The rear legs of a folding lawn chair must spread a sitter's weight on turf and swing as one when the chair folds. Take the axis of the ground contact as datum. On each side a welded tab carries the seat 406 mm up the leg, a 6.3 mm rivet holds a link 489 mm up, and a plastic stop with a 19.7 mm stem, 36 mm long, fills the leg's open top, 20 mm above that rivet. The tab's foot is curved to an 11 mm radius. The legs are 422 mm apart between axes and lean 72.5 degrees to the ground, which pushes up on each with 637 N. Two clip-on floor pads fit a 22 mm bar, with 4.8 mm pegs 146 mm either side of the middle. Yearly need: 100,000, for use in rain.

The tab and the pads both call for a 22 mm round section, so the frame is one steel tube bent into a U, with its middle lying on the ground.

The leg is bent most just below the tab. The lever there is 406 × cos 72.5° = 122 mm, and 637 N gives 78 N·m. In a 1 mm wall that is 234 MPa, against 355 MPa for S355, so the leg needs no reinforcement. The same wall leaves a 20 mm bore for the stop's stem.

The bends have a 40 mm radius, formed over a mandrel, and leave 342 mm of straight bar between them. One 6.7 mm hole crosses each leg for the link rivet, which also passes through the stem. Under the bar are two 5 mm holes for the pads' pegs and a 4 mm drain, which also lets out pretreatment liquid before powder coating.

The part in CadQuery (millimetres):

```python
"""Rear frame."""

from math import acos, asin, atan2, cos, degrees, hypot, radians, sin, sqrt
import cadquery as cq

TUBE, BEND_R = 22, 40
REAR_WALL = 1
DRAIN = 4
LEG_Y = 211  # half the distance between the legs
FRONT_LEAN = 60
SEAT_PIVOT_AT = 451  # along the front leg, from the ground bar
AB, BC, AD = 54, 80, 105
SEAT_TILT = 5.5
CAP_D = 24
CAP_ABOVE_C = 20
PAD_Y = 146
PAD_WALL = 2
PAD_GRIP = 1
PEG_HOLE = 5
RIVET_HOLE = 6.7
FAR = 600  # a length that runs through the whole chair


def toward(angle):
    """The direction in the side plane that rises by this angle from +x."""
    return cq.Vector(cos(radians(angle)), 0, sin(radians(angle)))


def slope(v):
    return degrees(atan2(v.z, v.x))


TAB_REACH = (TUBE + CAP_D) / 2
C_ABOVE_TAB = AB + AD - sqrt(BC**2 - TAB_REACH**2)
CD = hypot(C_ABOVE_TAB, TAB_REACH)
BAR_Z = (TUBE - PAD_GRIP) / 2 + PAD_WALL
A = cq.Vector(0, 0, BAR_Z + SEAT_PIVOT_AT * sin(radians(FRONT_LEAN)))
B = A + toward(FRONT_LEAN) * AB
D = A + toward(-SEAT_TILT) * AD
BD = (D - B).Length
LINK_LEAN = slope(D - B) + degrees(acos((BC**2 + BD**2 - CD**2) / (2 * BC * BD)))
C = B + toward(LINK_LEAN) * BC
REAR_LEAN = slope(C - D) + degrees(asin(TAB_REACH / CD))
LINK_PIVOT_AT = (C.z - BAR_Z) / sin(radians(REAR_LEAN))  # along the rear leg, from the ground bar
REAR_L = LINK_PIVOT_AT + CAP_ABOVE_C
REAR_HOLES = [(LINK_PIVOT_AT, RIVET_HOLE)]


def u_frame(half, bar, end, wall, holes):
    """A U of tube in the XY plane, open toward +x, with holes (x, diameter) across both legs."""
    path = (
        cq.Workplane("XY")
        .moveTo(end, -half)
        .lineTo(bar + BEND_R, -half)
        .tangentArcPoint((bar, -half + BEND_R), relative=False)
        .lineTo(bar, half - BEND_R)
        .tangentArcPoint((bar + BEND_R, half), relative=False)
        .lineTo(end, half)
    )
    frame = (
        cq.Workplane("YZ", origin=(end, -half, 0))
        .circle(TUBE / 2)
        .circle(TUBE / 2 - wall)
        .sweep(path)
    )
    for x, hole in holes:
        frame = frame.cut(
            cq.Workplane("XZ", origin=(x, 0, 0)).circle(hole / 2).extrude(FAR / 2, both=True)
        )
    return frame


length = REAR_L
wall = REAR_WALL
holes = REAR_HOLES

frame = u_frame(LEG_Y, 0, length, wall, holes)
drain = cq.Workplane("YZ").circle(DRAIN / 2).extrude(-TUBE)
pegs = (
    cq.Workplane("YZ")
    .pushPoints([(-PAD_Y, 0), (PAD_Y, 0)])
    .circle(PEG_HOLE / 2)
    .extrude(-TUBE)
)

result = frame.cut(drain).cut(pegs)
```
